- Job: keep the closing latch of a circuit breaker from being lifted unless the breaker is open.
- Datum: axis of the output shaft, breaker open, angles anticlockwise. The shaft is Ø19.94 here and turns -45° to close, -48° at most.
- Latch: 7.5 thick; its round knob, radius 5, rests with its centre at radius 41.1, 274°. It lifts toward the shaft about a pivot 28 away and lets go at about 7°. It may still be lifted when closing begins.
- A Ø6 pin at radius 24.2, 280°, turns with the shaft.
- A spring of 8 to 2 N pulls clockwise on a Ø4 post at radius 30, 40°.
- Width between the shims: 12.2 with two of 0.5, which are picked to suit the plate.
- Load from a barred pull on the hook stick: 250 x 136/35 x 40/28 = 1.4 kN on the knob.
- Sealed dry gas; 3,000 a year.

If this cam were fixed to the shaft, it would strike the knob of a latch that is still lifted as the breaker starts to close. So it runs loose, in a 20 bore: the spring swings it over the knob once the latch has dropped, and the pin pushes it back as the breaker opens.

The blocking rim is an arc of radius 35.7 about the shaft. The knob's edge rests at 36.1, so it can rise 0.4, while letting go takes 28 x sin 7° = 3.4. Because the arc is concentric, the 1.4 kN passes through the shaft's axis and can't turn the cam away.

The rim runs from 287° to 330°. Open, it stands clear of the knob, whose edge reaches 281°; after 48° its far end is at 282° and still covers it.

It is laser-cut from 12 mm S355, which fills the width between the shims, covers the latch and keeps the cam upright. The pivot is reamed and the post's Ø4 hole drilled, as it is too small to laser-cut in 12 mm. The rim is cut 1 proud and then milled about the pivot to 35.7 ±0.1: the laser's error, some 0.3, would leave only 0.1 of the 0.4, and a rim that meets the knob can't swing over it. Last, the piece is zinc-plated.

The model, in OpenSCAD:

```openscad
// Blocking cam. Loose on the output shaft: once the breaker has left its open place, its spring swings it over the knob of the closing latch.

$fn = 192;
eps = 0.01;

function polar(radius, angle) = [radius * cos(angle), radius * sin(angle)];

END_SEAT = [20, 16];
BLOCKING_R = 35.7;
BLOCKING_SPAN = [287, 330];
BLOCKING_HUB = 16;
BLOCKING_T = 12;
BLOCKING_POST = polar(30, 40);
POST_D = 4;

// Two round ends and the tangent web between them.
module web(a, ra, b, rb) {
    hull() {
        translate(a) circle(ra);
        translate(b) circle(rb);
    }
}

module sector(radius, start, end) {
    intersection() {
        circle(radius);
        polygon([[0, 0], polar(3 * radius, start), polar(3 * radius, end)]);
    }
}

module bore(d, at = [0, 0]) {
    translate([at[0], at[1], -eps])
        cylinder(d = d, h = BLOCKING_T + 2 * eps);
}

// Rounds the inside corners of an outline.
module round_roots(radius = 3) {
    offset(r = -radius) offset(delta = radius) children();
}

module cam() {
    difference() {
        linear_extrude(BLOCKING_T)
            round_roots() {
                sector(BLOCKING_R, BLOCKING_SPAN[0], BLOCKING_SPAN[1]);
                web([0, 0], BLOCKING_HUB, BLOCKING_POST, 7);
            }
        bore(END_SEAT[0]);
        bore(POST_D, BLOCKING_POST);
    }
}

cam();
```
